Design the piece that joins a drone motor's shaft to its rotor cap and propeller. Heights count from the pod's middle plane.
- Shaft: 12.02 mm at the fit, with a 14.5 mm flange from 60.7 to 62.5, which clamps the piece down on a bearing's inner ring at 52.7. That ring is 15.8 mm across; nothing may touch the outer ring, or the circlip on it, 16.4 mm inside and 1.2 mm high.
- The fixed bearing column is 27.6 mm across and ends at 56.
- The cap rests on top at 62.6, inside a 32 mm recess. Through it come four M3 propeller screws, radius 11.5, at −10° and every 90°, down to 58; two M3 cap screws at 35° and 215°, down to 57.5; and a 2 mm dowel at 125°.
- Load: 8 N m tilting and 105 N either way.
- Rain must stay off the bearing, with the motor either way up.
- 1,000 a year.

The propeller pulls and tilts on the M3 threads, so the plate is 5.1 mm thick and the propeller screws hold over 4.6 mm, one and a half diameters. In 6061-T6 that is enough, and it is light.

Bore, sleeve and rim are turned in one chucking so that the rotor runs true. The sleeve is 15.2 mm across and touches only the bearing's inner ring. A recess of 14.7 mm takes the shaft's flange, which ends 0.1 mm below the top, so the cap rests on the hub alone.

Against rain a skirt reaches down to 54.3. It overlaps the column by 1.7 mm with 0.6 mm of air between them. Upside down, that skirt would be a cup, so on hubs for hanging motors two 1.5 mm holes at its root drain it. They lie below the bearing there, so what blows in runs out again. Upright, the same holes would miss the need: they reach from 55.95 to 57.45, above the column's end at 56, so blown rain could pass over the column to the bearing. An upright skirt drains by itself, so hubs for upright motors are made without the two holes. The model below builds the upright hub, and the hanging one when HANGS is set to True. The two are otherwise alike, and the holes tell them apart at assembly.

The dowel hole is blind, 3.5 mm deep. The dowel bars the half turn that the six screws would allow. A quarter turn out, it slips into a cap screw's hole and the cap still sits down, but the two cap screws then miss their threads. An eighth or three eighths of a turn out, it slips into a propeller screw's hole, and the cap screws even hold, in two of the propeller screws' threads; only then do two propeller screws find no thread. So all six screws go in at one position only, and a balanced rotor goes back at the same angle.

The model, in CadQuery:

```python
"""Rotor hub. Pressed lightly on the shaft and clamped by the shaft's flange; its skirt shields the bearing from rain, and has drain holes if the motor hangs upside down."""

import math
import cadquery as cq

BEARING_BORE = 12
BEARING_W = 6
FIXED_Z = 46.7
HUB_R, HUB_Z, HUB_TOP_Z, SKIRT_BORE_R, SKIRT_Z, SLEEVE_R, SLEEVE_Z = 15.7, 57.5, 62.6, 14.4, 54.3, 7.6, FIXED_Z + BEARING_W
HUB_LEAD_IN, HUB_RECESS_D, HUB_DRAIN_D, HUB_DOWEL_HOLE, HUB_DOWEL_DEPTH = 0.4, 14.7, 1.5, 2.05, 3.5
HUB_DRAIN_Z = HUB_Z - HUB_DRAIN_D / 2 - 0.05
HANGS = False  # True for a motor that hangs upside down; an upright one would let rain in through the drain holes
SHAFT_FLANGE_Z = 60.7
PROP_SCREW_R = 11.5
PROP_SCREWS = 4
PROP_SCREW_ANGLE = -10
LEAD_IN = 0.3


def polar(r, angle):
    return (r * math.cos(math.radians(angle)), r * math.sin(math.radians(angle)))


PROP_SCREW_PLACES = [polar(PROP_SCREW_R, PROP_SCREW_ANGLE + k * 360 / PROP_SCREWS) for k in range(PROP_SCREWS)]
HUB_SCREW_PLACES = [polar(PROP_SCREW_R, PROP_SCREW_ANGLE + 180 / PROP_SCREWS + k * 180) for k in range(2)]
HUB_DOWEL_PLACE = polar(PROP_SCREW_R, PROP_SCREW_ANGLE + 180 / PROP_SCREWS + 90)


def hub_bore_corners():
    """From the top: the recess for the shaft's flange, and the bore's lead-in."""
    bore, recess = BEARING_BORE / 2, HUB_RECESS_D / 2
    return [(recess, HUB_TOP_Z), (recess, SHAFT_FLANGE_Z), (bore + HUB_LEAD_IN, SHAFT_FLANGE_Z), (bore, SHAFT_FLANGE_Z - HUB_LEAD_IN)]


hub = (
    cq.Workplane("XZ")
    .polyline([(BEARING_BORE / 2, SLEEVE_Z), (SLEEVE_R, SLEEVE_Z), (SLEEVE_R, HUB_Z), (SKIRT_BORE_R, HUB_Z), (SKIRT_BORE_R, SKIRT_Z), (HUB_R, SKIRT_Z),
               (HUB_R, HUB_TOP_Z - LEAD_IN), (HUB_R - LEAD_IN, HUB_TOP_Z), *hub_bore_corners()])
    .close()
    .revolve(360, (0, 0, 0), (0, 1, 0))
    .copyWorkplane(cq.Workplane("XY", origin=(0, 0, HUB_TOP_Z)))
    .pushPoints(PROP_SCREW_PLACES + HUB_SCREW_PLACES)
    .hole(3, HUB_TOP_Z - HUB_Z)  # M3
    .pushPoints([HUB_DOWEL_PLACE])
    .hole(HUB_DOWEL_HOLE, HUB_DOWEL_DEPTH)
)
if HANGS:
    for x in (HUB_R, -HUB_R):
        hub = hub.cut(
            cq.Workplane("YZ", origin=(x, 0, HUB_DRAIN_Z))
            .circle(HUB_DRAIN_D / 2)
            .extrude(2 * (HUB_R - SKIRT_BORE_R), both=True)
        )

result = hub
```
